We need the piece that joins a prosthetic hand's frame to its wrist, 150 a year. Datum: centre of the wrist face, z up the hand, y toward the palm.

- The outline is an oval, 38 mm in x and 34 mm in y, over which the wrist opening of the hand's silicone glove is stretched.
- From below it takes a steel wrist coupling, 28 mm in diameter and 7.5 mm high, flush with the face. Three M2.5 screws come up through the coupling at 7.8 mm radius, at 90, 210 and 330°.
- A coaxial socket, thread M9 x 0.75, is screwed in from above on the centre. Its 10 mm flange seats at z = 11.
- The frame plate stands upright with its palm-side face at y = 3.0 and its foot at z = 11. A notch in the foot, 10.8 mm wide, clears the socket. Two ribs on that face, 3.2 mm wide at x = ±14.9, must find a seat at z = 11.

Gripping bends the joint to the plate with 4 N m about x. Expect sweat and splashes.

The plate has to be held upright against 4 N m, so an oval disc alone won't do. I mill disc and two posts from one block of aluminium 7075, then anodise it against sweat.

The disc is 11 mm high. The 7.5 mm pocket for the coupling leaves a 3.5 mm floor, which is tapped for the three wrist screws and the socket.

The posts stand against the plate's palm side, from 5.4 to 13 mm on each side of the centre. The inner limit clears the socket's 10 mm flange by 1.2 mm, and the outer one leaves the ribs their seat on the disc. Each post is 8 mm thick, rises to z = 24.7 and takes two M3 screws, 6.9 mm apart in height, so that the pair resists tilting.

The posts are weakest at the lower screw holes, where 4.6 mm of width is left in each post. There, 4,000 N mm / (2 x 4.6 x 8² / 6) = 41 MPa, far below the alloy's yield of about 500.

The 3.5 mm floor under the posts has less section. Its 28 mm, less the socket's hole and two screw holes, leave 28 - 9 - 2 x 2.5 = 14 mm. If that carried the whole moment without the rim's help, it would see 4,000 N mm / (14 x 3.5² / 6) = 140 MPa, which the alloy bears too.

The model, in build123d:

```python
"""Hand base."""

import math
from build123d import *

KNUCKLE_Y = 4
WORM_MODULE = 0.6
WORM_D = 7
WHEEL_TEETH = {"thumb": 32, "index": 32, "fingers": 24}  # worm wheels in the hand's gear cases; the fingers' case lies on the frame plate's back, and so sets the plate's place
WORM_ANGLE = math.degrees(math.asin(WORM_MODULE / WORM_D))
WORM_LEAD = math.pi * WORM_MODULE / math.cos(math.radians(WORM_ANGLE))
WORM_OFFSET = {drive: (WORM_D + teeth * WORM_LEAD / math.pi) / 2 for drive, teeth in WHEEL_TEETH.items()}
CASE_HALF = 6.2
CASE_FACE = {drive: CASE_HALF - offset for drive, offset in WORM_OFFSET.items()}  # y from a worm wheel's axis to the face of its gear case that lies on the plate
PLATE_T = 3.5
PLATE_BACK = KNUCKLE_Y + CASE_FACE["fingers"]
PLATE_FRONT = PLATE_BACK + PLATE_T
BASE_W, BASE_D, BASE_H = 38, 34, 11
BASE_POSTS, BASE_SCREWS = (5.4, 13, 8, 24.7), [(x, z) for z in (14.8, 21.7) for x in (-9.2, 9.2)]  # from and to in x, thickness, top
WRIST_D = 28
WRIST_H = 7.5
WRIST_SCREW_R = 7.8
WRIST_SOCKET = (9, 0.75)


def sin(degrees):
    return math.sin(math.radians(degrees))


def cos(degrees):
    return math.cos(math.radians(degrees))


def polar(r, degrees, centre=(0, 0)):
    return centre[0] + r * cos(degrees), centre[1] + r * sin(degrees)


def slab(x0, x1, y0, y1, z0, z1):
    return Solid.make_box(x1 - x0, y1 - y0, z1 - z0, Plane((x0, y0, z0)))


def rod(at, along, d, length):
    return Solid.make_cylinder(d / 2, length, Plane(at, z_dir=along))


def hole(at, along, d, depth, sink=0.0):
    """A hole that starts at a face, with its 90 degree countersink."""
    bore = rod(at, along, d, depth)
    return bore.fuse(Solid.make_cone(sink / 2, d / 2, (sink - d) / 2, Plane(at, z_dir=along))) if sink else bore


WRIST_SPOTS = [polar(WRIST_SCREW_R, t) for t in (90, 210, 330)]

with BuildPart() as base:
    with BuildSketch():
        Ellipse(BASE_W / 2, BASE_D / 2)
    extrude(amount=BASE_H)
    near, far, thick, top = BASE_POSTS
    add([slab(*sorted((side * near, side * far)), PLATE_FRONT, PLATE_FRONT + thick, BASE_H, top) for side in (-1, 1)])
    add([hole((0, 0, 0), (0, 0, 1), WRIST_D, WRIST_H, WRIST_D + 1), hole((0, 0, 0), (0, 0, 1), WRIST_SOCKET[0], BASE_H)], mode=Mode.SUBTRACT)
    add([hole((x, y, 0), (0, 0, 1), 2.5, BASE_H) for x, y in WRIST_SPOTS], mode=Mode.SUBTRACT)
    add([hole((x, PLATE_FRONT, z), (0, 1, 0), 3, thick) for x, z in BASE_SCREWS], mode=Mode.SUBTRACT)

result = base.part
```
